A log crane's control valve, 21 kg, 420 mm long and 100 mm wide, has to stand beside the operator in front of a 60 mm square beam. Use the beam's front face, its underside and its outer end as datums. The valve's base sits 11 mm below the underside. Its four M8 holes lie 47 and 92 mm ahead of the face, and 59 and 429 mm in from the end. Its rear is 12 mm ahead of the face. An end plate will be welded on flush with the beam's end. Expect road shocks, rain and hands pulling on levers. 120 a year.

A shelf that is welded to the beam's face is enough, so I fold it from one 4 mm sheet of S235. The ledge is 115 mm deep and 465 mm long, which carries the whole valve and leaves room at both ends.

The valve's weight acts 62 mm from the beam: 206 N × 62 mm is 13 Nm. Over the sheet's full length that is only about 10 MPa, which leaves ample room for shocks and lever forces.

Behind the valve the sheet turns up against the beam and continues to 33 mm above its top. There a 26 mm rim is folded back over the beam, which stiffens the free edge. The inside bend radius is 5 mm. Four 9 mm holes take the valve's screws from below.

The model, in CadQuery:

```python
"""Valve tray. X points ahead, Y up and Z toward the beam's outer end.

The beam's front face lies at x = -177, its underside at y = 1165 and its outer end at z = 830.
"""

import cadquery as cq

CLEAR = {8: 9, 10: 11, 12: 13.5, 16: 17.5, 20: 22}  # clearance holes
M8 = 8
BEAM = 60
BEAM_X = -207
BEAM_END = 830
TRAY_T, TRAY_Z, TRAY_FROM, TRAY_BACK, TRAY_LIP, TRAY_RIM = 4, 1150, 365, -62, 1254, 26
VALVE_X = -115
VALVE_Y = -586
VALVE_BOLTS = [(x, y) for x in (-15, 30) for y in (-185, 185)]

back = BEAM_X + BEAM / 2
r = 5  # inside radius of the bends
ro = r + TRAY_T

tray = (
    cq.Workplane("XY", origin=(0, 0, TRAY_FROM))
    .moveTo(back - TRAY_RIM, TRAY_LIP)
    .lineTo(back - r, TRAY_LIP)
    .tangentArcPoint((r, -r))
    .lineTo(back, TRAY_Z + ro)
    .tangentArcPoint((ro, -ro))
    .lineTo(TRAY_BACK, TRAY_Z)
    .lineTo(TRAY_BACK, TRAY_Z + TRAY_T)
    .lineTo(back + ro, TRAY_Z + TRAY_T)
    .tangentArcPoint((-r, r))
    .lineTo(back + TRAY_T, TRAY_LIP + TRAY_T - ro)
    .tangentArcPoint((-ro, ro))
    .lineTo(back - TRAY_RIM, TRAY_LIP + TRAY_T)
    .close()
    .extrude(BEAM_END - TRAY_FROM)
)

holes = (
    cq.Workplane("XZ", origin=(0, TRAY_Z, 0))
    .pushPoints([(VALVE_X + x, -VALVE_Y - y) for x, y in VALVE_BOLTS])
    .circle(CLEAR[M8] / 2)
    .extrude(-TRAY_T)
)

result = tray.cut(holes)
```
